Two hinged polycarbonate covers close over the wafer handler and meet in the middle. Please design the support that their free edges come down on. It stands on a post, and each machine has one, so we need 20 a year.

The post's top is the datum. It is a steel plate 80 mm square and 8 mm thick, with an M10 thread through its centre and a hollow tube below. The shut covers' undersides lie level, 94 mm above it. Their edges run straight across above the post's axis with a gap of 2 mm between them, and both covers must find a safe seat.

Besides the covers' own weight, reckon with somebody leaning on one edge with 100 N. The covers are opened and shut by hand. The air may be damp, but no water is aimed at this spot.

The thread in the post suggests a one-piece turned stud, 94 mm high above its shoulder. Mild steel is enough here, painted against the damp.

The head is a disc 40 mm across and 8 mm thick. With a 2 mm gap over its centre, each cover lies on it by 19 mm. Being round, it needs no lining up when it is screwed in.

The foot is 42 mm across and 45 mm high, and between foot and head is a 10 mm neck. The neck is the weakest section above the foot. A lean of 100 N on the disc's rim bends it with 100 x 20 / 98 = 20 MPa and presses it with 1 MPa more, which is little for this steel.

Below the foot, an undercut of 7.7 mm lets the shoulder seat flat on the plate. Of the M10 thread, 5 mm engage. That will do, as the covers press the stud down and never pull it.

The model, in OpenSCAD:

```openscad
// Cover rest.

$fn = 96;

COVER_Z = 1550;
COVER_T = 6;
REST_TOP = 1450;

top = COVER_Z - COVER_T - REST_TOP;

// The section of a stepped round piece, as (radius, z), turned about z.
rotate_extrude()
    polygon([
        [0, -12],
        [10 / 2, -12], [10 / 2, -3],
        [7.7 / 2, -3], [7.7 / 2, 0],
        [42 / 2, 0], [42 / 2, 45],
        [10 / 2, 45], [10 / 2, top - 8],
        [40 / 2, top - 8], [40 / 2, top],
        [0, top]
    ]);
```
